On a toy spider the hub joins the steel axle to a rotor of four legs, and must never slip on either. All positions are distances from the toy's middle along the axle. The axle's end is 2.2 mm thick from 8.7 to 14.8 mm, has a rolled knurl 2.3 mm across, and a flat 0.8 mm from its axis. Round it the gear case has a 5.5 mm bore, whose floor is at 8.3 mm and whose mouth is at 15.8 mm. The case stands still while the hub turns. Outside, the leg disc lies from 18.0 to 19.6 mm and has a 3.65 mm square hole, and a 1.7 x 5 mm self-tapping screw with its head seated at 21.0 mm clamps the legs. The torque reaches 60 mN m. Fluff from carpets should stay out of the bore. Assembly is by a small press, without gauges, and 400,000 are needed a year.

Pressing without a gauge needs a positive stop, so the socket is 6.3 mm deep and bottoms on the axle's end. It is 0.1 mm tighter than the plain end, and the knurl bites further. Its flat matches the axle's, which carries the torque and sets the legs' angle.

I mould it in acetal, which is stiff, holds a press fit well and slides easily if it touches the case. The sleeve is 5.2 mm across, which leaves 0.15 mm all round in the bore and 0.2 mm at its floor. Its wall round the axle is about 1.5 mm.

A collar 7.5 mm across covers the bore's mouth at a gap of 0.3 mm and keeps most fluff out. The 3.6 mm square beyond it ends at 19.55 mm, just under the disc's face, so the screw clamps the legs and not the hub. The screw's pilot hole is 1.35 mm and stops 0.65 mm short of the axle's socket.

The model, in build123d:

```python
"""Hub. The dark collar. Its sleeve is pressed on the axle's end until that bottoms; its square drives the inner leg pair and takes the screw."""

import math
from build123d import *

COLLAR_D, COLLAR_Y = 7.5, 16.1
DISC_Y = 18.0
BAR_Y = 19.6
SQUARE, SLEEVE_D, SLEEVE_Y = 3.6, 5.2, 8.5  # the hub's driving square, and its sleeve inside the gear case's bore
HUB_SCREW_Y = 21.0
PLAY, GRIP_FIT = 0.1, 0.1  # clearance, and the interference of pressed mouldings
AXLE_LENGTH = 29.6
END_D, END_FLAT = 2.2, 0.8  # the flats of both ends lie in one plane, this far from the axis, and put the rotors in step
SHORT_SCREW_LENGTH = 5
PILOT_HOLE = 1.35
TIP_ROOM = 0.55


def turned(profile, corner=0.0, corners=()):
    """A solid of revolution about Z through points (r, z); the points numbered in corners are rounded."""
    with BuildPart() as part:
        with BuildSketch(Plane.XZ) as outline:
            Polygon(*profile, align=None)
            if corners:
                fillet([v for v in outline.vertices() if any(math.dist((v.X, v.Y), profile[k]) < 1e-4 for k in corners)], corner)
        revolve(axis=Axis.Z)
    return Rot(0, 0, 50) * part.part


def bore(d, start, end, first=0.15, last=0.15):
    """A hole along Z with a lead-in at each open end."""
    r = d / 2
    mouth = [(r + first, start), (r, start + first)] if first else [(r, start)]
    return turned([(0, start), *mouth, *([(r, end - last), (r + last, end)] if last else [(r, end)]), (0, end)])


top = BAR_Y - PLAY / 2
with BuildPart() as part:
    add(turned([(0, SLEEVE_Y), (SLEEVE_D / 2 - 0.58, SLEEVE_Y), (SLEEVE_D / 2 - 0.08, SLEEVE_Y + 0.5), (SLEEVE_D / 2, COLLAR_Y), (COLLAR_D / 2, COLLAR_Y),
                (COLLAR_D / 2 - 0.03, DISC_Y), (0, DISC_Y)], 0.2, (3, 5)))
    with BuildSketch(Plane.XY.offset(DISC_Y)):
        RectangleRounded(SQUARE, SQUARE, 0.5)
    extrude(amount=top - DISC_Y)
    chamfer(part.faces().sort_by(Axis.Z)[-1].edges(), 0.25)
    with BuildSketch(Plane.XY.offset(SLEEVE_Y)):
        Circle((END_D - GRIP_FIT) / 2)
        with Locations((END_FLAT, 0)):
            Rectangle(END_D, END_D, align=(Align.MIN, Align.CENTER), mode=Mode.SUBTRACT)
    extrude(amount=AXLE_LENGTH / 2 - SLEEVE_Y, mode=Mode.SUBTRACT)
    chamfer(part.faces().sort_by(Axis.Z)[0].inner_wires()[0].edges(), 0.3)
    add(bore(PILOT_HOLE, HUB_SCREW_Y - SHORT_SCREW_LENGTH - TIP_ROOM, top, 0, 0.2), mode=Mode.SUBTRACT)

result = part.part
```
